Stiffens the corner where a sensor beam rests on a mast. One goes on each side; 20 a year.

- Datum: the mast's front face and the beam's underside.
- Mast: 50 mm deep from front to rear, below the datum. Beam: 50 mm high, above it, running 596 mm forward and 352 mm to the rear.
- Both have flush sides with slots for M6 nuts, 12.5 and 37.5 mm from their edges.
- Load: 12.3 kg on the beam, 270 mm ahead of the mast, with jolts to 3 g.
- The forward part of the beam should stay free for sensors.
- Outdoors, in reach of hands.

The load ahead of the mast tips the beam forward: 12.3 x 9.81 x 3 x 0.27 = 98 N m. A flat plate on each side can hold that from behind the mast, which leaves the forward slots free.

The plate reaches 200 mm back along the beam and 165 mm down the mast. On the beam its screws stand in two rows 155 mm apart, so the moment puts 98 / 0.155 = 632 N on a row, shared by four screws over both plates. Eight 6.6 mm holes follow the slots at 12.5 and 37.5 mm. On the mast they lie 30 and 140 mm below the corner.

A 130 mm radius sweeps the inner corner, where a sharp one would gather the stress. The piece is laser-cut from 4.76 mm 6061-T6, has no bends and fits either side. Tumbling takes off the sharp edges before anodising.

The model, in FreeCAD:

```python
"""Mast gusset. From the mast's front face and the beam's underside."""

import math

import FreeCAD as App
import Part
from FreeCAD import Vector

CHEEK = 4.76
CLEAR = {3: 3.4, 4: 4.5, 5: 5.5, 6: 6.6, 8: 9, 10: 11}
PROFILE_H = 50
GUSSET_REACH, GUSSET_DROP = 200, 165
GUSSET_SCREWS = [(y, z) for y in (25, 180) for z in (12.5, 37.5)] + [(y, z) for y in (12.5, 37.5) for z in (-30, -140)]


def circles(spots, d):
    """Round holes through the cheek."""
    return [Part.makeCylinder(d / 2, CHEEK, Vector(x, y, 0)) for x, y in spots]


sweep = GUSSET_REACH - PROFILE_H - 20
outline = Part.makePolygon([
    Vector(PROFILE_H, -sweep, 0),
    Vector(PROFILE_H, -GUSSET_DROP, 0),
    Vector(0, -GUSSET_DROP, 0),
    Vector(0, PROFILE_H, 0),
    Vector(GUSSET_REACH, PROFILE_H, 0),
    Vector(GUSSET_REACH, 0, 0),
    Vector(PROFILE_H + sweep, 0, 0),
])
middle = Vector(PROFILE_H + sweep - sweep * math.sqrt(0.5), -sweep + sweep * math.sqrt(0.5), 0)
arc = Part.Arc(Vector(PROFILE_H + sweep, 0, 0), middle, Vector(PROFILE_H, -sweep, 0))
face = Part.Face(Part.Wire(outline.Edges + [arc.toShape()]))

part = face.extrude(Vector(0, 0, CHEEK))
part = part.cut(circles(GUSSET_SCREWS, CLEAR[6]))

result = part
Part.show(result)
```
